The rear of our servo motor needs a cover over the encoder's circuit board. The motor body in front of it is 80 mm square with a groove along each corner, 14 mm wide from each side, which a long screwdriver must be able to pass through.

From the joint face: the body has a centring spigot, 61.9 mm in diameter and 2 mm high, sealed by an O-ring of 1 mm cord. Four M4 tie-screw heads, 8 mm across and 3.1 high, stand on the face at (-35, 21) mm from the axis and each quarter turn on. Four M3 threads, 11 mm deep, are at (-21, 35) and each quarter turn on. The board is 56 mm across; its back is at 9.6 mm, with screw heads and plugs on it. Wires go from there up to a small cable lid on the top face, held by four M3 screws on 27 x 12 mm, centred at 9.5 mm.

IP54; 400 a year; at most 25 mm deep.

Following the motor's own outline keeps the corner grooves open for the screwdriver. Inside that outline a 62 mm bore, 16.5 mm deep, fits the spigot and leaves almost 7 mm behind the board for plugs and wires. The end wall is 2.5 mm, so the cover is 19 mm deep.

All eight screws lie outside the bore. The seal can then be one O-ring in a 0.8 mm recess at the bore's mouth, and no screw needs sealing. Pockets 6 mm deep in the joint face clear the tie-screw heads. The cover's own M3 screws sit in notches cut from the rear down to 11 mm, so ordinary 20 mm screws reach 9 mm into their threads.

A window of 18 x 11 mm in the top lets the plugs through, with four M3 threads round it for the lid. At those threads the wall is about 12 mm thick, so 7 mm of thread stays blind and tight. It is milled from 6061 and painted.

The model, in CadQuery:

```python
"""Encoder cover."""

import math
import cadquery as cq

PITCH = {2.5: 0.45, 3: 0.5, 4: 0.7, 5: 0.8, 6: 1.0, 8: 1.25, 10: 1.5}
CORE = {2.5: 2.05, 3: 2.5, 4: 3.3, 5: 4.2, 6: 5.0, 8: 6.8, 10: 8.5}
CLEAR = {2.5: 2.7, 3: 3.4, 4: 4.5, 5: 5.5, 6: 6.6, 8: 9, 10: 11}
FRAME = 80
GROOVE_AT, GROOVE_R, RIB_CHAMFER = 26, 5.8, 2.5
COVER_S = 116
MOTOR_L = 135
TIE_AT, COVER_SCREW_AT, COVER_SEAT_S, NOTCH_R, COVER_EDGE = (-35, 21), (-21, 35), 127, 4.2, 0.8
TIE_HEAD_ROOM = 6
FRAME_GLAND = (3, 0.8)
COVER_BORE = 62
COVER_WALL = 2.5
LID_SCREWS = (27, 12)
LID_SCREWS_S = 125.5  # like every _S, counted back from the motor's mounting face; the joint face is at COVER_S
LID_THREAD = 7
SIGNAL_WINDOW = (18, 11, 3.2)


def pinwheel(x, y):
    return [(x, y), (-y, x), (-x, -y), (y, -x)]


def drilled_depth(size, thread):
    return thread + 2 * PITCH[size]


FRAME_CORNER = [(FRAME / 2, GROOVE_AT - RIB_CHAMFER), (FRAME / 2 - RIB_CHAMFER, GROOVE_AT), (GROOVE_AT, GROOVE_AT),
                (GROOVE_AT, FRAME / 2 - RIB_CHAMFER), (GROOVE_AT - RIB_CHAMFER, FRAME / 2)]
FRAME_OUTLINE = [pinwheel(x, y)[k] for k in range(4) for x, y in FRAME_CORNER]
COVER_HOLES = pinwheel(*COVER_SCREW_AT)


def on_top(station):
    """A workplane on the motor's top face, facing outward."""
    return cq.Workplane(cq.Plane(origin=(0, FRAME / 2, station), xDir=(1, 0, 0), normal=(0, 1, 0)))


COVER_L = MOTOR_L - COVER_S


def corner_notches(at, z, height):
    """Room for four screw heads, each open to the nearest side and to the corner groove."""
    x, y = at
    out = 10 - NOTCH_R
    centres = pinwheel(x + math.copysign(out, x), y + math.copysign(out, y))
    return (
        cq.Workplane("XY", origin=(0, 0, z))
        .pushPoints(centres)
        .rect(20, 20)
        .extrude(height)
        .edges("|Z")
        .fillet(NOTCH_R)
    )


groove_corners = cq.selectors.BoxSelector(
    (-GROOVE_AT - 1, -GROOVE_AT - 1, -1), (GROOVE_AT + 1, GROOVE_AT + 1, COVER_L + 1)
)

cover = (
    cq.Workplane("XY")
    .polyline(FRAME_OUTLINE)
    .close()
    .extrude(COVER_L)
    .edges("|Z")
    .edges(groove_corners)
    .fillet(GROOVE_R)
    .faces(">Z")
    .edges()
    .chamfer(COVER_EDGE)
)

cover = cover.cut(corner_notches(TIE_AT, 0, TIE_HEAD_ROOM))
cover = cover.cut(corner_notches(COVER_SCREW_AT, COVER_SEAT_S - COVER_S, COVER_L))

# Encoder bore, with an O-ring's recess at its mouth
cover = cover.cut(cq.Workplane("XY").circle(COVER_BORE / 2).extrude(COVER_L - COVER_WALL))
cover = cover.cut(cq.Workplane("XY").circle((COVER_BORE + FRAME_GLAND[0]) / 2).extrude(FRAME_GLAND[1]))

cover = cover.cut(cq.Workplane("XY").pushPoints(COVER_HOLES).circle(CLEAR[3] / 2).extrude(COVER_L))

# Signal window and the lid's tapped holes
lid = on_top(LID_SCREWS_S - COVER_S)
window = (
    lid.rect(SIGNAL_WINDOW[0], SIGNAL_WINDOW[1])
    .extrude(-FRAME / 4)
    .edges("|Y")
    .fillet(SIGNAL_WINDOW[2])
)
cover = cover.cut(window)
for diameter, depth in ((3, LID_THREAD), (CORE[3], drilled_depth(3, LID_THREAD))):
    holes = (
        on_top(LID_SCREWS_S - COVER_S)
        .rarray(*LID_SCREWS, 2, 2)
        .circle(diameter / 2)
        .extrude(-depth)
    )
    cover = cover.cut(holes)

result = cover
```
